- Holds the light sensor that tells a gripper whether cartons are between its jaws.
- Datum: the lower edge of a cross beam, on its flat inner face, directly above the sensor. x runs along the beam, z up.
- The beam's face reaches from z = 0 up to 87. Another beam crosses in front of it above z = 47.
- Sensor: 32 mm wide and 22 mm thick, with two 4.5 mm screw holes at z = -32.5 and -57.5. Its body reaches from z = -23 to -107.
- The cartons' tops lie at z = -140. A moving crossbar comes as near as x = -128.
- The sensor weighs 70 g. Cartons with loose flaps may knock it.
- One per machine, 600 a year.

The sensor's weight is nothing; knocks decide the section. So this is a stiff flat arm of 12 mm aluminium, laser cut, with no bend that a knock could open.

Its upper end lies flat on the cross beam and reaches to z = 27, which is 20 mm below the crossing beam. Two M8 screws, 30 mm apart, stop it from turning. Below the beam the arm is still wider than the 32 mm sensor where the sensor's screws sit, so it backs them fully. These M4 screws go 8 mm into the 12 mm thickness, which is two diameters of thread, and no nuts are needed.

The lower end runs on sideways into a slanted toe. Its lowest point is at about z = -110, so 30 mm stays free above the cartons, and it ends well short of the moving crossbar. The edges are tumbled and the arm is powder coated.

The model, in build123d:

```python
"""Sensor arm, drawn flat: the brief's datum lies at x = 165, y = -290, and y here is the brief's z.

The face at z = 12 lies on the cross beam, and the sensor sits on the face at z = 0.
"""

import math
from collections import namedtuple
from build123d import *

LEAD_IN = 0.8
RING_LEAD = 30  # degrees from the axis
PITCH = {3: 0.5, 4: 0.7, 5: 0.8, 6: 1, 8: 1.25, 10: 1.5, 12: 1.75, 14: 2, 16: 2, 20: 2.5, 24: 3}
CLEAR = {3: 3.4, 4: 4.5, 5: 5.5, 6: 6.6, 8: 9, 10: 11, 12: 13.5, 14: 15.5, 16: 17.5, 20: 22, 24: 26}


def shifted(points, by):
    return [(x + by[0], y + by[1]) for x, y in points]


ORIGIN = [(0, 0)]
TURN = {"+Z": (0, 0, 0), "-Z": (180, 0, 0), "+Y": (-90, 0, 0), "-Y": (90, 0, 0), "+X": (0, 90, 0), "-X": (0, -90, 0)}


def on(side, level, points=ORIGIN):
    """Places on the face that looks toward side, with z out of it. Points give the other two coordinates."""
    k = "XYZ".index(side[1])
    return [Location((*p[:k], level, *p[k:]), TURN[side]) for p in points]


def outline(points, plane=Plane.XY):
    """A sketch through corners (x, y) or (x, y, radius)."""
    corners = [p[:2] for p in points]
    clockwise = sum(a[0] * b[1] - a[1] * b[0] for a, b in zip(corners, corners[1:] + corners[:1])) < 0
    with BuildSketch(plane) as sketch:
        Polygon(*(corners[::-1] if clockwise else corners), align=None)
        for x, y, radius in (p for p in points if len(p) == 3):
            fillet(sketch.vertices().sort_by_distance((x, y, 0))[0], radius)
    return sketch.sketch


def turned(profile):
    """A half section (radius, z) revolved about z."""
    with BuildPart() as part:
        revolve(outline(profile, Plane.XZ), Axis.Z)
    return part.part


Cut = namedtuple("Cut", "kind side level points d depth rough lean", defaults=[0, 0])


def places_of(cut):
    return [Rot(0, -cut.lean, 0) * place for place in on(cut.side, cut.level, cut.points)]


def cut_profile(cut):
    r, deep = cut.d / 2, cut.depth
    if cut.kind in ("face", "back"):
        return [(0, 0), (r, 0), (r, deep), (0, deep)]
    if cut.kind == "clamp":
        return [(0, -deep), (r, -deep), (r, deep), (0, deep)]
    if cut.kind == "lead":
        return [(0, 0), (r + deep * math.tan(math.radians(RING_LEAD)), 0), (r, -deep), (0, -deep)]
    if cut.kind in ("seat", "line"):
        return [(0, 0), (r + LEAD_IN, 0), (r, -LEAD_IN), (r, -deep), (0, -deep)]
    if cut.kind == "spigot":
        return [(r - LEAD_IN, 0), (cut.rough / 2, 0), (cut.rough / 2, -deep), (r, -deep), (r, -LEAD_IN)]
    if cut.kind == "sink":
        head, hole = 1.12 * cut.d + 0.05, CLEAR[cut.d] / 2
        return [(0, 0), (head, 0), (hole, hole - head), (hole, -deep), (0, -deep)]
    if cut.kind in ("blind", "dowel"):
        return [(0, 0), (r, 0), (r, -deep - 0.5), (0, -deep - 0.5 - 0.6 * r)]
    if cut.kind == "tap":
        core, floor = r - PITCH[cut.d] / 2, deep + 2 * PITCH[cut.d]
        return [(0, 0), (r, 0), (r, -deep), (core, -deep), (core, -floor), (0, -floor)]
    return [(0, 0), (r, 0), (r, -deep), (0, -deep)]


def machine(cuts):
    """Takes the features out of the part that is being built."""
    tools = [turned(cut_profile(cut)) for cut in cuts]
    add([place * tool for cut, tool in zip(cuts, tools) for place in places_of(cut)], mode=Mode.SUBTRACT)


Plate = namedtuple("Plate", "thickness corners windows holes", defaults=[(), ()])


def plate_sketch(plate):
    with BuildSketch() as sketch:
        add(outline(plate.corners))
        for x, y, *size in plate.windows:
            with Locations((x, y)):
                if len(size) == 1:
                    Circle(size[0] / 2, mode=Mode.SUBTRACT)
                else:
                    RectangleRounded(*size, mode=Mode.SUBTRACT)
    return sketch.sketch


def through(kind, thickness, points, size):
    """Holes through a plate for screws of that size."""
    return Cut(kind, "+Z", thickness, points, CLEAR[size] if kind == "drill" else size, thickness)


SIDE_T = 12
GUIDE_Z = -255
ARM_SCREWS, CARTON_SENSOR = [(x, GUIDE_Z - 22) for x in (150, 180)], (165, -335)
SENSOR_ARM = Plate(SIDE_T, [(138, -263, 6), (192, -263, 6), (182, -362, 15), (112, -402, 6), (102, -384, 6), (148, -350, 15)], (),
                   [through("drill", SIDE_T, ARM_SCREWS, 8), through("thread", SIDE_T, shifted([(0, -12.5), (0, 12.5)], CARTON_SENSOR), 4)])
plate = SENSOR_ARM

with BuildPart() as part:
    extrude(plate_sketch(plate), plate.thickness)
    if plate.holes:
        machine(plate.holes)

result = part.part
```
